A robot's hub motor turns about this fixed axle; z runs outward from the inboard face of the wheel's cover. A carrier grips it from z −60 to −24, in a slot 20.1 mm wide between clamping faces 17 mm apart. It carries a 25 × 47 × 12 bearing at z 5 to 17, held endways, a 15 × 32 × 9 bearing from z 50 that floats against a 0.8 mm wave washer, a 22 mm shaft seal at z −9 to −3, and a stator with a 22 mm bore at z 32 to 46, on a 6 mm key 12 mm long. The motor cable, 8.5 mm thick, enters at the inboard end, and its phase and encoder wires must leave between bearing and stator. The tyre, 85 mm in radius and centred at z 36, brings up to 230 N upward and 140 N sideways; the motor's peak torque is 18 N·m. Two per robot make 800 a year.

The order of assembly sets the steps. From inboard, the large bearing passes 20 and 22 mm before it reaches its 25 mm seat; from outboard, the stator passes 15 and 19 mm before its 22 mm seat. Nothing is dragged over a ground surface. A 31 mm collar between them is the shoulder for both, and a circlip groove at z 3.7 locks the bearing against it.

A 10 mm bore brings the cable in, and two 7 mm ports through the collar let phases and encoder wires out separately, where the section is thickest.

The worst section is at the carrier's face, 60 mm from the tyre's centre. There 230 N × 60 mm plus 140 N × 85 mm makes 26 N·m, about 39 MPa across the flats with the bore taken out. C45 needs no hardening for that. I turn it, mill flats, keyway and ports, then grind the seats in one holding, so that both bearings run on one axis.

CAD program (build123d, mm):

```python
"""Axle. The fixed, hollow axle: flats for the carrier, a key for the stator, and a port each for the phases and the encoder's lead."""

from build123d import *

CUT = Mode.SUBTRACT
STAND = (Align.CENTER, Align.CENTER, Align.MIN)
HANG = (Align.CENTER, Align.CENTER, Align.MAX)
TYRE_W = 40
TRACK = 380
TYRE_Z = 16
WHEEL_X = TRACK / 2 - TYRE_W / 2 - TYRE_Z
HUB_FLOOR = 50
HUB_COVER_T = 5
BIG_BEARING, SMALL_BEARING = (25, 47, 12), (15, 32, 9)  # 6005 and 6002, both with C3 clearance
SHAFT_CLIP = (23.9, 1.3, 1.2)
SEAL = (22, 35, 6)
SEAL_TRACK_Z = -14
WAVE_T = 0.8
AXLE_END, AXLE_TIP, AXLE_D, AXLE_FLATS, AXLE_BORE, AXLE_BORE_END = -60, 58.5, 20, 17, 10, 30
BEARING_SEAT_Z, COLLAR_Z, COLLAR_D = 1, HUB_COVER_T + BIG_BEARING[2], 31
SEAT_Z, SEAT_END, SEAT_D, NECK_D = 32, 46, 22, 19
KEY_W, KEY_L, KEY_DEPTH = 6, 12, 3.5  # DIN 6885 A
LEAD_HOLE, LEAD_Z = 7, 26.5
CARRIER_X = 112
CARRIER_W = 36


def holes(plane, points, d, depth=None):
    """Drills into the part that is being built: right through, or so deep below the plane."""
    with Locations(plane), Locations(*points):
        Cylinder(d / 2, depth or 2000, align=HANG if depth else (Align.CENTER,) * 3, mode=CUT)


def polygon(points, r=0):
    with BuildSketch() as s:
        Polygon(*points, align=None)
        if r:
            fillet(s.vertices(), r)
    return s.sketch


def oblong(w, h, r=0, x=0, y=0):
    with BuildSketch() as s, Locations((x, y)):
        RectangleRounded(w, h, r) if r else Rectangle(w, h)
    return s.sketch


def turned(profile):
    """A body of revolution about z through (radius, z) points."""
    with BuildPart() as p:
        revolve(Plane.XZ * polygon(profile), Axis.Z)
    return p.part


BEARING_FIT = 0.01  # k5 on the axle for the fixed bearing, g6 for the floating one
WAVE_Z = HUB_FLOOR - WAVE_T
FLAT_END = CARRIER_X + CARRIER_W / 2 - WHEEL_X
AXLE_STEPS = {"clamp": (AXLE_D, AXLE_END, SEAL_TRACK_Z), "seal": (SEAL[0], SEAL_TRACK_Z + 3, BEARING_SEAT_Z), "bearing": (BIG_BEARING[0] + BEARING_FIT, BEARING_SEAT_Z, COLLAR_Z),
              "collar": (COLLAR_D, COLLAR_Z, SEAT_Z), "stator": (SEAT_D + 0.04, SEAT_Z, SEAT_END), "neck": (NECK_D, SEAT_END, WAVE_Z), "tip": (SMALL_BEARING[0] - BEARING_FIT, WAVE_Z, AXLE_TIP)}


def sleeve(bore, d, length, z=0):
    with BuildPart() as p, Locations((0, 0, z)):
        Cylinder(d / 2, length, align=STAND)
        Hole(bore / 2)
    return p.part


def keyway():
    with BuildSketch() as s, Locations((0, (SEAT_Z + SEAT_END) / 2)):
        SlotOverall(KEY_L, KEY_W, rotation=90)
    return s.sketch


with BuildPart() as p:
    add(turned([(0, AXLE_END), *[(d / 2, z) for d, *ends in AXLE_STEPS.values() for z in ends], (0, AXLE_TIP)]))
    rounds = p.edges().filter_by(GeomType.CIRCLE)
    chamfer([rounds.filter_by_position(Axis.Z, z, z).sort_by(SortBy.RADIUS)[-1] for z in (AXLE_END, BEARING_SEAT_Z, SEAT_END, AXLE_TIP)], 0.5)
    add(sleeve(SHAFT_CLIP[0], COLLAR_D, SHAFT_CLIP[1], HUB_COVER_T - SHAFT_CLIP[1]), mode=CUT)
    add(turned([(0, AXLE_END), (AXLE_BORE / 2, AXLE_END), (AXLE_BORE / 2, AXLE_BORE_END), (0, AXLE_BORE_END + 0.3 * AXLE_BORE)]), mode=CUT)
    for side in (-1, 1):
        extrude(Plane.XY.offset(AXLE_END) * oblong(4, AXLE_D, 0, side * (AXLE_FLATS / 2 + 2)), FLAT_END - AXLE_END, mode=CUT)
    extrude(Plane.YZ.offset(SEAT_D / 2 - KEY_DEPTH) * keyway(), KEY_W, mode=CUT)
    holes(Plane.YZ, [(0, LEAD_Z)], LEAD_HOLE)

result = p.part
```
